- Holds a 9 g servo down on the front deck of a robot car, so that the servo can be changed with a screwdriver.
- Datum: middle of the servo's case, on the deck's top face.
- Servo case: 12.2 x 22.8 mm, rising through this part. Two ears, 32.3 mm long overall and 2.5 mm thick, lie on the deck.
- M3 screws through the deck, 21 mm either side of the datum along the servo. Round each stands a spacer, 4.8 mm across and 2.3 mm high.
- The servo's horn turns above; its lowest nuts pass 11.9 mm over the deck.
- A sensor board stands on each side, 3 to 4.6 mm over the deck, its inner edge 11 mm from the datum across the servo.
- Load: 5.4 N upward if the car is lifted by the head, and 150 N·mm servo stall torque.
- 1,000 a year.

The ears are the only faces to press on, and both lie in one plane, so a flat frame over them is enough. It is cut by laser from 3 mm acrylic, 20 x 51 mm, which leaves 1 mm to the sensor board on each side.

Its window, 12.7 x 23.3 mm, clears the case by 0.25 mm all round and covers 4.5 mm of each ear. The side strips are 3.65 mm wide.

The screws stand 4.85 mm outside the ears, so tightening bends the frame. The spacers are 0.2 mm lower than the ears and stop it there. Most of the bending falls on the side strips, at about 13 MPa, enough to hold the servo without rattle. Without spacers, the screws could draw the ends down the full 2.5 mm, over twelve times as far, and the frame would break.

On the ears, the frame's top is 5.5 mm above the deck. M3 pan heads bring that to 7.9 mm, which leaves 4 mm under the horn's nuts.

The model, in CadQuery:

```python
"""Servo clamp. y runs along the servo; z = 0 is the underside, which lies on the ears, 2.5 mm above the datum."""

import cadquery as cq

SHEET = 3
M3_CUT = 3.4
SERVO_L = 22.8
SERVO_W = 12.2
SERVO_WINDOW = (SERVO_W + 0.5, SERVO_L + 0.5)
CLAMP_W, CLAMP_L, CLAMP_R, CLAMP_HOLES = 20, 51, 5, 42

window = cq.Workplane("XY").rect(*SERVO_WINDOW).extrude(SHEET).edges("|Z").fillet(0.5)

clamp = (
    cq.Workplane("XY")
    .rect(CLAMP_W, CLAMP_L)
    .extrude(SHEET)
    .edges("|Z")
    .fillet(CLAMP_R)
    .cut(window)
    .pushPoints([(0, -CLAMP_HOLES / 2), (0, CLAMP_HOLES / 2)])
    .circle(M3_CUT / 2)
    .cutBlind(SHEET)
)

result = clamp
```
